This is the rear wall of a robot's box column. Datum: the top of the column's foot plate, on the centreline.

The wall stands on the foot and ends under a shelf at 2433. Two side walls, 15 thick, meet its inner face at 165 to 180 each side of centre. The column is 490 wide. Front and rear walls, 398 apart between centres, together take 8.3 kN m of bending, so about 21 kN along this wall.

Fitters must reach a motor that stands inside up to about 190, its plug at 170, and switches and cables up to 2300. Two covers close the openings from behind. The lower is 420 wide, from 15 to 748, with M6 screws at ±145, heights 48 and 718. The upper is 490 wide from 778 upward, with screws at ±222, heights 828, 1598 and 2368. Two a year, indoors.

The wall is a flat piece in a welded steel box, so I cut it by laser from 15 mm S235, 490 x 2433, and weld it to foot, sides and shelf.

Access takes three windows, each 240 wide: 98 to 668, 878 to 1538 and 1658 to 2318. One long slot would leave two separate strips; the bridges between the windows tie them together. Beside a window 250 mm of width remain, so the stress is 21 000 / (250 x 15) = 5.6 MPa. The thickness serves stiffness and welding rather than strength. The window corners have a 50 mm radius, which keeps them free of sharp notches and kind to arms and cables.

The windows end 45 mm inside the side walls, clear of the welds. Ten M6 threads for the covers go right through the plate. Outline and windows are broken by 0.4.

The part in CadQuery (millimetres):

```python
"""Column back. z = 0 lies on the rails, 642 below the top of the foot plate; x = 0 is the column's axis, and x points to its front."""

import cadquery as cq

EDGE_BREAK = 0.4  # on large plates: the outline, and the large openings
SLEW_SEAT = 390  # the base frame, above the rails
SLEW_HIGH = 145
TABLE = 49
FOOT = 58
TABLE_Z = SLEW_SEAT + SLEW_HIGH
FOOT_Z = TABLE_Z + TABLE
WALL_Z = FOOT_Z + FOOT
SHELF_Z = 3075
HALF = 245
BACK_X = (-270, -255)
THICK = BACK_X[1] - BACK_X[0]
COVER_M = 6
UPPER_COVER_BOLTS = [(y, z) for y in (-222, 222) for z in (1470, 2240, 3010)]
LOWER_COVER_BOLTS = [(y, z) for y in (-145, 145) for z in (690, 1360)]


def back_plane():
    """A workplane on the plate's rear face: its x runs along y, its y along z."""
    return cq.Workplane("YZ", origin=(BACK_X[0], 0, 0))


def make_column_back():
    wall = back_plane().center(0, (WALL_Z + SHELF_Z) / 2).rect(2 * HALF, SHELF_Z - WALL_Z).extrude(THICK)
    for z0, z1 in ((740, 1310), (1520, 2180), (2300, 2960)):  # service windows
        window = back_plane().center(0, (z0 + z1) / 2).rect(240, z1 - z0).extrude(20).edges("|X").fillet(50)
        wall = wall.cut(window)
    wall = wall.faces("<X or >X").edges().chamfer(EDGE_BREAK)
    threads = back_plane().pushPoints(UPPER_COVER_BOLTS + LOWER_COVER_BOLTS).circle(COVER_M / 2).extrude(THICK)
    return wall.cut(threads)


result = make_column_back()
```
